We need 1.6 million socket contacts a year for an eight-way plug. Each carries up to 0.75 A from a 0.64 mm square pin to a 22 AWG wire (0.33 mm² of copper, 1.2 mm over the insulation).

Datum: the pin's axis, Y = 0 at the plug's front, running back. The contact goes in from the rear, at Y = 14. The cavity is 1.70 mm wide at Y = 3.7, where a step on the floor side stops it. There it reaches 0.85 mm to the floor and 0.66 mm to the opposite side. Ahead of the step the floor side shrinks to 0.48 mm, and a front wall ends at Y = 0.6. From Y = 7 back, the side opposite the floor opens to 0.88 mm. One side wall has a recess from Y = 7.5 to a square ledge at Y = 10.2, from 0.91 to 1.5 mm off the axis.

It must hold a 20 N pull on the wire and press the pin with about 1 N from each side. Air to 55 °C.

Spring, box and crimps in one piece call for a strip that both springs and bends: phosphor bronze, 0.2 mm thick. At this volume a progressive die makes it, and it is gold plated on the reel. The spring bends have an inside radius of 0.4 mm, twice the strip.

A box 1.65 mm wide stops at the cavity's step. From it two beams run forward and close to 0.37 mm, so the pin spreads each by 0.14 mm. With a rigid root that would give nearly 2 N; the box's walls flex too, and I estimate 1 N, to be tested. At 1 N on a 2.3 mm arm the beam's root, 0.85 x 0.2 mm, sees about 410 MPa, so the strip needs a hard temper. The tips flare to let the pin in and end at Y = 0.86, behind the front wall.

A lance leans out 9.2° to Y = 9.9, just ahead of the ledge. Its head widens to 1.6 mm to spread the pull. At the rear, one crimp closes on the strands, to 0.28 mm², and one on the insulation.

CAD program (CadQuery, mm):

```python
"""Contact. A channel with two beams that pinch the pin, a lance on one side, and two crimps, drawn closed.

Y is as in the brief; Z = 0 is the underside of the contact's floor, and the pin's axis is at Z = PIN_Z, 0.825.
"""

import math

import cadquery as cq

STOP_Y = 3.7
STOCK, BEND_R, BOX_W, BOX_H, BOX_END, RIM_Z = 0.2, 0.4, 1.65, 1.45, 5.8, 0.7
BEAM, BEAM_TAPER = [0.2, (-12.5, BEND_R), 1.93, (43, BEND_R), 0.27], 0.1  # flats and (angle, inside radius), and the upper edge's slope; each beam presses the pin with 1 N
LANCE, HEAD_Y, HEAD_W, LANCE_END = [1.45, (-9.2, BEND_R), 2.6], 7.5, 1.6, 10.2  # its head bears on the pocket's ledge
WINGS = [(10.4, 1.5, [(60, BEND_R), (145, 0.1), 0.39]),  # y, length and bends from the floor: the crimp closes to 0.28 mm2 on the strands
         (12.4, 1.2, [(90, BEND_R), 0.25, (85, 0.5)])]  # the crimp on the insulation
FOOT = BEND_R + STOCK
FLOOR, PIN_Z = BOX_W / 2 - FOOT, BOX_W / 2


def across(y):
    """The plane square to Y at y; its normal points to the front."""
    return cq.Workplane("XZ", origin=(0, y, 0))


def bent(plane, start, heading, runs):
    """The edge view of a bent strip: flats, and bends as (angle to the left, inside radius)."""
    (x, y), way = start, math.radians(heading)
    stations = [(x, y, way)]  # the start, then the middle and end of each run
    for run in runs:
        if isinstance(run, tuple):
            turn = math.radians(run[0])
            r = math.copysign(run[1] + STOCK / 2, turn)
            cx, cy = x - r * math.sin(way), y + r * math.cos(way)
            for a in (way + turn / 2, way + turn):
                stations.append((cx + r * math.sin(a), cy - r * math.cos(a), a))
        else:
            for d in (run / 2, run):
                stations.append((x + d * math.cos(way), y + d * math.sin(way), way))
        x, y, way = stations[-1]

    left, right = [
        [(px - s * math.sin(a), py + s * math.cos(a)) for px, py, a in stations]
        for s in (STOCK / 2, -STOCK / 2)
    ]
    strip = plane.moveTo(*left[0])
    for i, run in enumerate(runs):
        if isinstance(run, tuple):
            strip = strip.threePointArc(left[2 * i + 1], left[2 * i + 2])
        else:
            strip = strip.lineTo(*left[2 * i + 2])
    strip = strip.lineTo(*right[-1])
    for i, run in reversed(list(enumerate(runs))):
        if isinstance(run, tuple):
            strip = strip.threePointArc(right[2 * i + 1], right[2 * i])
        else:
            strip = strip.lineTo(*right[2 * i])
    return strip.close()


wall_x = (BOX_W - STOCK) / 2
walls, end = [(STOP_Y, BOX_END, [(90, BEND_R), BOX_H - FOOT])], LANCE_END
for y, length, wing in WINGS:
    walls += [(end, y, [(90, BEND_R), RIM_Z - FOOT]), (y, y + length, wing)]
    end = y + length

# one beam, under its sloping upper edge
beam_side = (
    cq.Workplane("YZ")
    .polyline([(0, 0), (STOP_Y, 0), (STOP_Y, BOX_H), (0, BOX_H - BEAM_TAPER * STOP_Y)])
    .close()
    .extrude(BOX_W)
)
contact = (
    bent(cq.Workplane("XY", origin=(0, 0, FOOT)), (wall_x, STOP_Y), -90, BEAM)
    .extrude(BOX_H - FOOT)
    .intersect(beam_side)
)

# half of the channel and crimps, then the other half
for start, end, wall in walls:
    contact = contact.union(
        bent(across(start), (0, STOCK / 2), 0, [FLOOR, *wall]).extrude(start - end)
    )
contact = contact.mirror("YZ", union=True)

# the floor and wall beside the lance
spine = bent(across(BOX_END), (FLOOR, STOCK / 2), 180, [2 * FLOOR, (-90, BEND_R), BOX_H - FOOT])
contact = contact.union(spine.extrude(BOX_END - LANCE_END))

# the lance and its taller head
lance = bent(
    cq.Workplane("XY", origin=(0, 0, FOOT)), (wall_x, BOX_END), 90, LANCE
).extrude(BOX_H - FOOT)
head = (
    bent(cq.Workplane("XY", origin=(0, 0, PIN_Z)), (wall_x, BOX_END), 90, LANCE)
    .extrude(HEAD_W / 2, both=True)
    .intersect(
        cq.Workplane("XY", origin=(0, HEAD_Y, 0)).box(5, 5, 5, centered=(True, False, True))
    )
)
contact = contact.union(lance).union(head)

result = contact
```
